- Ties a robot's upright column to a horizontal plate: two at the chassis, and two under the deck that carries the waist.
- Datum: the corner where the column's side face meets the plate.
- Column side: 20 mm wide, with a 6 mm slot along its middle that takes M4 slot nuts.
- Plates: 4.5 mm holes on the column's centre line, 18 and 32 mm from its face. Screws come from the plate's far side, and a loose nut cannot be held on the near side.
- The upper deck must keep its height when the stop button behind the waist is slapped with 100 N, 86 mm behind the column's centre. Two gussets share this.
- Under the upper deck the column can be cross-drilled.
- 100 a year, one design for both places.

An angle from 3 mm sheet of aluminium 5052-H32, laser-cut and bent once, fits both places. It is 20 mm wide, like the column's side, with 40 mm legs.

The foot takes two M4 clinch nuts, since nobody can hold a loose nut there. The upright has two 4.5 mm holes, 14 mm apart, for screws into slot nuts.

The slap gives 100 x 86 = 8600 N mm, half of it on each gusset as a twist of the foot. In a 20 x 3 mm strip that is 3 x 4300 / (20 x 9) = 72 N/mm² of shear, below the roughly 110 at which this alloy yields.

Slot nuts hold height by friction alone. A 3 mm hole between the screws, 25 mm from the corner, therefore takes a spring pin into the column under the upper deck. At the chassis that hole stays empty.

The part in FreeCAD (millimetres):

```python
"""Gusset."""

import FreeCAD as App
import Part
from FreeCAD import Vector
import math

PLATE = 3
PLATE_BEND = 4
GUSSET_LEG, GUSSET_W, GUSSET_HOLES = 40, 20, (18, 32)
DOWEL_AT = 25
DOWEL_D = 3
CLINCH_HOLE = 5.4
X, Y, Z = Vector(1, 0, 0), Vector(0, 1, 0), Vector(0, 0, 1)


def point(x, z):
    """A profile point on the gusset's side."""
    return Vector(x, -GUSSET_W / 2, z)


t = PLATE
bend = PLATE_BEND + t
outer_mid = bend - bend * math.sqrt(0.5)
inner_mid = bend - PLATE_BEND * math.sqrt(0.5)

profile = Part.Wire([
    Part.Arc(point(0, bend), point(outer_mid, outer_mid), point(bend, 0)).toShape(),
    Part.LineSegment(point(bend, 0), point(GUSSET_LEG, 0)).toShape(),
    Part.LineSegment(point(GUSSET_LEG, 0), point(GUSSET_LEG, t)).toShape(),
    Part.LineSegment(point(GUSSET_LEG, t), point(bend, t)).toShape(),
    Part.Arc(point(bend, t), point(inner_mid, inner_mid), point(t, bend)).toShape(),
    Part.LineSegment(point(t, bend), point(t, GUSSET_LEG)).toShape(),
    Part.LineSegment(point(t, GUSSET_LEG), point(0, GUSSET_LEG)).toShape(),
    Part.LineSegment(point(0, GUSSET_LEG), point(0, bend)).toShape(),
])
gusset = Part.Face(profile).extrude(Y * GUSSET_W)

holes = [Part.makeCylinder(CLINCH_HOLE / 2, t, Vector(x, 0, 0), Z) for x in GUSSET_HOLES]
holes += [Part.makeCylinder(4.5 / 2, t, Vector(0, 0, z), X) for z in GUSSET_HOLES]
holes.append(Part.makeCylinder(DOWEL_D / 2, t, Vector(0, 0, DOWEL_AT), X))

result = gusset.cut(holes)
Part.show(result)
```
